This wall closes one end of the roller housing in a fruit crusher. The housing is lowered from above over two rollers that are already in their bearings. Taking the top of the frame as datum, the roller necks are 30 mm in diameter, 72 mm apart, with axes 23 mm up, and they pass right through the wall. The long side walls are 160 mm apart and 119 mm high. Inside, the fluted part of the rollers ends 2 mm from the wall; outside, the bearing blocks begin 0.5 mm away. The hopper's side slope runs down inside the wall, 2 mm clear of its top edge, and ends 102 mm up. It sees juice, hosing and only light pressure from fruit. We need 4,000 a year.

Because the housing comes down over fixed rollers, the wall can't have closed holes. It gets two slots, open at the bottom edge, 35 mm wide and ending in a half round 40.5 mm up. That leaves 2.5 mm all round the upper half of each 30 mm neck, enough for a welded housing that sits slightly off.

The wall is a flat piece of 1.5 mm DC01, 160 mm wide and 119 mm high, so it fits between the side walls and finishes level with them. Laser cutting gives outline and slots in one go, with no folding. A 37 mm web stays between the slots and 26.5 mm outside each, which keeps the lower part stiff while it is welded. It is coated with food-grade powder after welding.

The model, in OpenSCAD:

```openscad
// End wall, drawn flat with y up. y = 0 is the underside of the frame, 20 mm (TUBE_H) below its top.

$fn = 96;

TUBE_H = 20;
PLATE = 1.5;
THROAT = 160;
HOUSING_TOP = 139;
SHAFT_SLOT = 35;
MODULE = 4;
TEETH = 18;
SHAFT_Y = MODULE * TEETH / 2;
SHAFT_Z = 43;

module slots() {
    for (x = [SHAFT_Y, -SHAFT_Y])
        hull()
            for (y = [-SHAFT_Z, SHAFT_Z])
                translate([x, y])
                    circle(d = SHAFT_SLOT);
}

linear_extrude(PLATE)
    difference() {
        translate([-THROAT / 2, TUBE_H])
            square([THROAT, HOUSING_TOP - TUBE_H]);
        slots();
    }
```
